Each arm of a 120 g toy quadcopter has a geared rotor. This part holds the motor and the rotor's bearings in line. Datum: rotor axis, and the body's seam as z = 0; x points outward.

- Motor: can 7 mm, 20 mm long, axis at x = -10.83, lower face at z = -5.75, shaft down. Its 3.5 mm pinion is already on when it goes in from above.
- Two flanged bushes, 4.5 mm across and 2.5 mm long, seat at z = -6.7 (from below) and z = 12.5 (from above).
- The gear centres may stray by 0.1 mm.
- Shell floor: top at z = -6.7, 0.8 mm thick, with a teardrop opening of radius 10.2 round the rotor axis and 4.1 round the motor's.
- Shell peg: 1.6 mm at x = -30, on a shoulder at z = 0.5.
- A cover's four hooks, at radius 11.05 and bearings of ±45 and ±113 degrees, must catch at z = -5.75.
- Rotor torque peaks at 19 mN m; lift is 0.44 N.
- 400,000 a year.

The gear centres matter most, so both axes belong in one piece. I mould it in ABS, which is stiff enough to hold them and cheap in this number.

A teardrop plate rests on the shell's floor and overlaps the opening by 0.75 mm; a hollow spigot under it centres the part. The plate's edge, at radius 10.95, is what the cover's hooks grip. A tail reaches inboard to the shell's peg, which steadies the holder far from the rotor, and its channel guides the motor's leads.

The motor's sleeve is tightest, at 6.92 mm, over its lowest 2.9 mm. Above that the bore opens with draft, and two slits run down from its rim. A 4.2 mm hole in its floor passes the pinion.

The bearing tube has a 4.45 mm seat for a bush at each end and a narrower bore between. Two 0.9 mm ribs tie it to the sleeve, so tooth forces don't spread the centres.

The part in FreeCAD (millimetres):

```python
"""Motor holder."""

import math
import FreeCAD as App
import Part
from FreeCAD import Vector

ARM = 120  # centre to rotor axis
WALL = 0.8  # of the shell's floor
CASE_WALL = 0.9
SMALL_WALL = 0.95
DRAFT = math.tan(math.radians(0.7))
FIT = 0.1  # play on each side of a moulded seat
MOTOR_PRESS = 0.08
BUSH_PRESS = 0.05
LEAD = 0.3  # lead-in chamfers
POD_BOTTOM = -7.5
POD_FLOOR = POD_BOTTOM + WALL
MODULE = 0.3
PINION_TEETH = 9
GEAR_TEETH = 63
CENTRES = MODULE * (PINION_TEETH + GEAR_TEETH) / 2 + 0.03  # 0.1 closer the teeth still run free, 0.1 wider they still overlap
MOTOR_D = 7
MOTOR_FACE, MOTOR_SEAT = POD_FLOOR + SMALL_WALL, 2.9
BUSH_D = 4.5
BUSH_L = 2.5
PLATE_R, PLATE_LOBE, LEDGE = 10.95, 4.85, 0.75  # the holder's plate and the shell's ledge under it
TUBE_TOP, SLEEVE_TOP, WING_TOP = 12.5, 11, 2
TAIL_U, TAIL_Z, TAIL_W, TAIL_PEG = 90, 0.5, 4.6, 1.6


def block(x0, x1, y0, y1, z0, z1):
    return Part.makeBox(x1 - x0, y1 - y0, z1 - z0, Vector(x0, y0, z0))


def post(x, y, d, root, tip, draft=DRAFT):
    """A round boss or core pin, d across at its tip and drafted toward its root."""
    base, high = Vector(x, y, min(root, tip)), abs(tip - root)
    if not draft:
        return Part.makeCylinder(d / 2, high, base)
    r_root, r_tip = d / 2 + draft * high, d / 2
    if tip > root:
        return Part.makeCone(r_root, r_tip, high, base)
    return Part.makeCone(r_tip, r_root, high, base)


def lead_in(x, y, d, z, way):
    """The chamfer at the mouth, at z, of a hole that runs that way along z."""
    return post(x, y, d - 0.1, z - way * 0.1, z + way * (LEAD + 0.05), 1)


def rib(x0, x1, y0, y1, root, tip):
    """A wall or steel blade with these sizes at its tip, drafted toward its root."""
    wires = []
    for e, z in ((DRAFT * abs(tip - root), root), (0, tip)):
        p = [Vector(x0 - e, y0 - e, z), Vector(x1 + e, y0 - e, z), Vector(x1 + e, y1 + e, z), Vector(x0 - e, y1 + e, z)]
        wires.append(Part.makePolygon(p + [p[0]]))
    return Part.makeLoft(wires, True, True)


def drop(r, lobe, z0, z1):
    """The teardrop round a rotor axis and its motor, from z0 to z1."""
    lean = math.asin((r - lobe) / CENTRES)
    nx, ny = -math.sin(lean), math.cos(lean)
    p = [Vector(r * nx, -r * ny, z0), Vector(r, 0, z0), Vector(r * nx, r * ny, z0),
         Vector(lobe * nx - CENTRES, lobe * ny, z0), Vector(-lobe - CENTRES, 0, z0), Vector(lobe * nx - CENTRES, -lobe * ny, z0)]
    wire = Part.Wire([Part.Arc(*p[:3]).toShape(), Part.makeLine(p[2], p[3]), Part.Arc(*p[3:]).toShape(), Part.makeLine(p[5], p[0])])
    return Part.Face(wire).extrude(Vector(0, 0, z1 - z0))


def make_motor_holder():
    tail, sleeve, tube = TAIL_U - ARM, MOTOR_D + 0.3 + 2 * SMALL_WALL, BUSH_D + 2 * SMALL_WALL
    back = -CENTRES - PLATE_LOBE - 0.3
    holder = drop(PLATE_R, PLATE_LOBE, POD_FLOOR, MOTOR_FACE)
    holder = holder.fuse(drop(PLATE_R - LEDGE - FIT, PLATE_LOBE - LEDGE - FIT, POD_BOTTOM, POD_FLOOR)).removeSplitter()
    holder = holder.cut(drop(PLATE_R - LEDGE - FIT - CASE_WALL, PLATE_LOBE - LEDGE - FIT - CASE_WALL, POD_BOTTOM, POD_FLOOR)).removeSplitter()

    pieces = [post(0, 0, tube, MOTOR_FACE, TUBE_TOP), post(-CENTRES, 0, sleeve, MOTOR_FACE, SLEEVE_TOP)]
    for way in (1, -1):
        web = rib(-CENTRES + 1, -1, -CASE_WALL / 2, CASE_WALL / 2, MOTOR_FACE, SLEEVE_TOP)
        web.Placement = App.Placement(Vector(0, way * 2.2, 0), App.Rotation(Vector(0, 0, 1), -way * 6))
        pieces.append(web)
    pieces.append(rib(-CASE_WALL / 2, CASE_WALL / 2, 0.5 - PLATE_R, PLATE_R - 0.5, MOTOR_FACE, WING_TOP))
    # the tail, a channel for the leads that sits on the shell's peg
    pieces.append(rib(back, -CENTRES, 0.1 - TAIL_W / 2, TAIL_W / 2 - 0.1, TAIL_Z, POD_FLOOR))
    pieces.append(block(tail - 2.3, -CENTRES, -TAIL_W / 2, TAIL_W / 2, TAIL_Z, TAIL_Z + 2.8))
    for piece in pieces:
        holder = holder.fuse(piece).removeSplitter()
    holder = holder.cut(block(tail - 3, -CENTRES - sleeve / 2, CASE_WALL - TAIL_W / 2, TAIL_W / 2 - CASE_WALL, TAIL_Z + CASE_WALL, TAIL_Z + 3)).removeSplitter()

    window = post(0, 0, 2 * (PLATE_R - 2.8), POD_FLOOR, MOTOR_FACE, 0)
    window = window.cut(post(0, 0, tube + 2.4, POD_FLOOR - 1, MOTOR_FACE + 1, 0))
    window = window.common(block(1.5, PLATE_R, -PLATE_R, PLATE_R, POD_FLOOR - 1, MOTOR_FACE + 1)).removeSplitter()
    middle = (POD_FLOOR + MOTOR_FACE) / 2
    corners = [e for e in window.Edges if abs(e.CenterOfMass.x - 1.5) < 0.01 and abs(e.CenterOfMass.z - middle) < 0.01]
    holder = holder.cut(window.makeFillet(0.8, corners)).removeSplitter()

    holder = holder.cut([
        post(tail, 0, TAIL_PEG + 2 * FIT, 0, 2, 0), post(-CENTRES, 0, 4.2, POD_BOTTOM, 0, 0),
        post(-CENTRES, 0, MOTOR_D - MOTOR_PRESS, MOTOR_FACE + MOTOR_SEAT, MOTOR_FACE, 0), post(-CENTRES, 0, MOTOR_D - MOTOR_PRESS, SLEEVE_TOP + 1, MOTOR_FACE + MOTOR_SEAT),
        post(0, 0, BUSH_D - BUSH_PRESS, POD_BOTTOM, POD_FLOOR + BUSH_L + 0.2, 0), post(0, 0, BUSH_D - BUSH_PRESS, TUBE_TOP, TUBE_TOP - BUSH_L - 0.2, 0), post(0, 0, BUSH_D - 0.5, TUBE_TOP, POD_FLOOR),
        lead_in(0, 0, BUSH_D - 0.1, TUBE_TOP, -1), lead_in(0, 0, BUSH_D - 0.1, POD_FLOOR, 1),
    ]).removeSplitter()
    return holder.cut(rib(-CENTRES - 2, -CENTRES + 0.6, -6, 6, SLEEVE_TOP + 1, TAIL_Z + 2.8)).removeSplitter()


result = make_motor_holder()
Part.show(result)
```
